Under each twelve-key octave of a small keyboard, one piece clamps the return springs, guides the white keys and holds down the contact strip. 60,000 a year. Positions in mm: x from the octave's left end (next octave at 137.2), y from the steel frame's front edge, z from the circuit board's top.

- Frame underside: z 4.4 in front, 9.4 behind y 13, with a felt 1 thick under it at y 43 to 47. A 0.25 spring comb lies under the front part; its fingers bend down from y 11.5. They lie on the key centres and narrow from y 10 to their tips at y 41: from 5.2 to 2.6 under white keys, from 2.6 to 1.6 under black ones.
- 2.9 screws: y 4 at x 12, 68.6, 125.2; y 54 at x 27.8, 107.8. Locating hole 2.5 in frame and comb: (76.6, 4).
- Strip: top z 1.4, domes 8 across at y 44, 2.5 holes at (10.9, 47), (78.4, 47).
- Circuit board: y 21 to 59. Case floor: z -4.6. The front screws bear at z -0.6; in the second octave a post of the case, 9.6 across, meets the holder there at x 12.
- Key centres: x 5.5, 16.4, 27.8, 39.2, 50.6, 62, 73, 84.1, 95.2, 107.8, 120.4, 131.6.
- White-key blades, ABS, 1.6 thick, y 22.5 to 29: x 11, 33.3, 45.1, 67.5, 89.6, 113.3, 126.1.
- Keys' rear legs begin at y 74 and must not slide forward.
- A pressed key loads it with up to 25 N downward.

ABS blades rub in this piece at every note, so I choose acetal, which slides well without grease. Injection moulding forms all the guides in one shot.

The front block clamps the comb against the frame, and a rib stiffens the edge over which the fingers bend. Behind it a 1.6 mm plate lies on the contact strip, with an 8.4 mm hole round each dome and a 4.2 mm slot in front of it, since finger and key foot sink into the plate's level.

Seven guides have slots 1.8 mm wide at the bottom, 0.2 mm more than the blades. A wall along the rear stands 0.2 mm in front of the keys' legs, so they cannot slide out. Two rails and the screw posts carry the key load to the board.

A 2.4 mm peg locates holder and comb on the frame; two shorter pegs place the strip. Each end stops 0.3 mm short of the octave's edge, so neighbouring holders do not touch.

The model, in CadQuery:

```python
"""Holder. x runs from the octave's left end; the steel frame's front edge is at y = 9, the circuit board's top at z = 8.6."""

import math

import cadquery as cq

BOTTOM = 2
SEAM = 10
FLOOR = 2
DRAFT, RIB_DRAFT = 1, 0.5
DECKING = BOTTOM + FLOOR
BOSS = 6
CLEAR = 3.2
PITCH = 19.6
OCTAVE = 7 * PITCH
KEY_REAR = 84.5
BLACK_SLOT = 11
SHARPS = [PITCH - 3.2, 2 * PITCH, 3 * PITCH + 3.2, 5 * PITCH - 2.8, 6 * PITCH + 2.8]
EDGES = sorted([0, 4 * PITCH, OCTAVE] + [x + side * BLACK_SLOT / 2 for x in SHARPS for side in (-1, 1)])
TAILS = dict(zip("F F# G G# A A# B C C# D D# E".split(), zip(EDGES, EDGES[1:])), **{"top C": (4 * PITCH, 5 * PITCH)})
HEADS = {**{note: i * PITCH for i, note in enumerate("FGABCDE")}, "top C": 4 * PITCH}
SECTIONS = {12: list(TAILS)[:12], 8: list(TAILS)[:7] + ["top C"]}
CENTRE = {note: sum(tail) / 2 for note, tail in TAILS.items()}
KEY_WALL = 1.5
LEG_T = 1.6
BLADE_Y, BLADE_ASIDE, GUIDE_PLAY = (31.5, 38), 5.5, 0.2  # a white key's front guide stands between two spring fingers
BLADE_X = {note: -BLADE_ASIDE if note in ("A", "B", "E") else BLADE_ASIDE for note in HEADS}
SHEET = 1
FLANGE = 14
DECK = 19
FRAME_FRONT = 9
FRONT_ROW = 13
BOARD_ROW = 63
FELT_T = 1
WIDTH = {12: OCTAVE, 8: 5 * PITCH}
FRONT_HOLES = {keys: (12, wide / 2, wide - 12) for keys, wide in WIDTH.items()}
BOARD_HOLES = {12: (CENTRE["G"], CENTRE["D"]), 8: (CENTRE["G"], CENTRE["top C"])}
PEG = 2.4
PEG_X = {keys: wide / 2 + 8 for keys, wide in WIDTH.items()}
COMB_T = 0.25
COMB_ROOT = 19
COMB_BEND = 20.5
WHITE_FINGER = (5.2, 2.6)
COMB_Z = FLANGE - SHEET - COMB_T
CONTACT_Y = 53
STRIP_T = 1.2
DOME = 8
STRIP_PEGS = [(TAILS[note][1], 3) for note in "FB"]  # on each holder, from the strip's middle line
SEAT = 8  # under the holders' front screws
BOARD_Z = 7
BOARD_T = 1.6
BOARD_TOP = BOARD_Z + BOARD_T


def span(middle, size):
    return middle - size / 2, middle + size / 2


def pad(x, y, z, taper=0):
    """A block between two z; it narrows by the taper toward the second."""
    return (
        cq.Workplane("XY", origin=(sum(x) / 2, sum(y) / 2, z[0]))
        .rect(abs(x[1] - x[0]), abs(y[1] - y[0]))
        .extrude(z[1] - z[0], taper=taper)
    )


def post(d, z, taper=0):
    """A round post between two z; it narrows by the taper toward the second."""
    height = z[1] - z[0]
    if not taper:
        return cq.Workplane("XY", origin=(0, 0, z[0])).circle(d / 2).extrude(height)
    tip = d / 2 - abs(height) * math.tan(math.radians(taper))
    cone = cq.Solid.makeCone(d / 2, tip, abs(height), cq.Vector(0, 0, z[0]), cq.Vector(0, 0, height))
    return cq.Workplane(obj=cone)


def at(points, body):
    """Copies of a body, one at each point."""
    return cq.Workplane("XY").pushPoints(points).eachpoint(lambda loc: body.val().moved(loc))


keys = 12

x, under, rear, thick = (0.3, WIDTH[keys] - 0.3), DECK - SHEET, KEY_REAR - KEY_WALL - 0.2, 1.6
notes = SECTIONS[keys]

holder = (
    pad(x, (FRAME_FRONT, COMB_BEND - 0.5), (SEAM, COMB_Z))  # clamps the comb
    .union(pad(x, (COMB_BEND - 0.5 - thick, COMB_BEND - 0.5), (SEAM, DECKING + 1.5), RIB_DRAFT))  # stiffens the edge that the fingers bend over
    .union(pad(x, (CONTACT_Y - 10, rear), (SEAM, SEAM + thick)))  # lies over the contact strip
    .union(pad(x, (rear - thick, rear), (SEAM + thick, under), RIB_DRAFT))  # keeps the keys hooked in
)

# guides for the white keys
guides = [(CENTRE[note] + BLADE_X[note], 0) for note in notes if note in HEADS]
slot, wide = (BLADE_Y[0] - 0.5, BLADE_Y[1] + 1.2), LEG_T + GUIDE_PLAY + 2 * thick
flare = (under - SEAM) * math.tan(math.radians(RIB_DRAFT))  # the slots widen toward the top
holder = (
    holder
    .union(at(guides, pad(span(0, wide), (COMB_ROOT, CONTACT_Y - 9), (SEAM, SEAM + thick))))
    .union(at(guides, pad(span(0, wide), (slot[0] - thick, slot[1] + thick), (SEAM + thick, under), RIB_DRAFT)))
    .union(at(guides, pad(span(0, thick), (COMB_BEND + 3, rear - 1), (SEAM + thick, under - FELT_T - 0.5), RIB_DRAFT)))
    .cut(at(guides, pad(span(0, LEG_T + GUIDE_PLAY + 2 * flare), (slot[0] - flare, slot[1] + flare), (under, SEAM), RIB_DRAFT)))
)

# rails for the key board
holder = holder.union(at([(0, CONTACT_Y - 8), (0, BOARD_ROW + 4)], pad(x, span(0, thick), (BOARD_TOP, SEAM))))

contacts = [(CENTRE[note], CONTACT_Y) for note in notes]
holder = (
    holder
    .cut(at(contacts, post(DOME + 0.4, (SEAM, SEAM + thick))))
    .cut(at(contacts, pad(span(0, WHITE_FINGER[0] - 1), (-10, 0), (SEAM, SEAM + thick))))  # room for the spring finger
)

peg = [(PEG_X[keys], FRONT_ROW)]
strip_pegs = [(dx, CONTACT_Y + dy) for dx, dy in STRIP_PEGS]
holder = (
    holder
    .union(at(peg, post(PEG, (COMB_Z, FLANGE))))
    .union(at(peg, post(PEG, (FLANGE, FLANGE + 0.8), 25)))
    .union(at(strip_pegs, post(PEG, (SEAM, SEAM - STRIP_T + 0.2), DRAFT)))
)

front_holes = [(hole, FRONT_ROW) for hole in FRONT_HOLES[keys]]
board_holes = [(hole, BOARD_ROW) for hole in BOARD_HOLES[keys]]
holder = (
    holder
    .union(at(front_holes, post(BOSS + 0.5, (SEAT, SEAM))))
    .union(at(board_holes, post(BOSS, (BOARD_TOP, SEAM))))
    .union(at(board_holes, post(BOSS, (SEAM, under), RIB_DRAFT)))
    .cut(at(board_holes + front_holes, post(CLEAR, (SEAT, under))))
)

result = holder
```
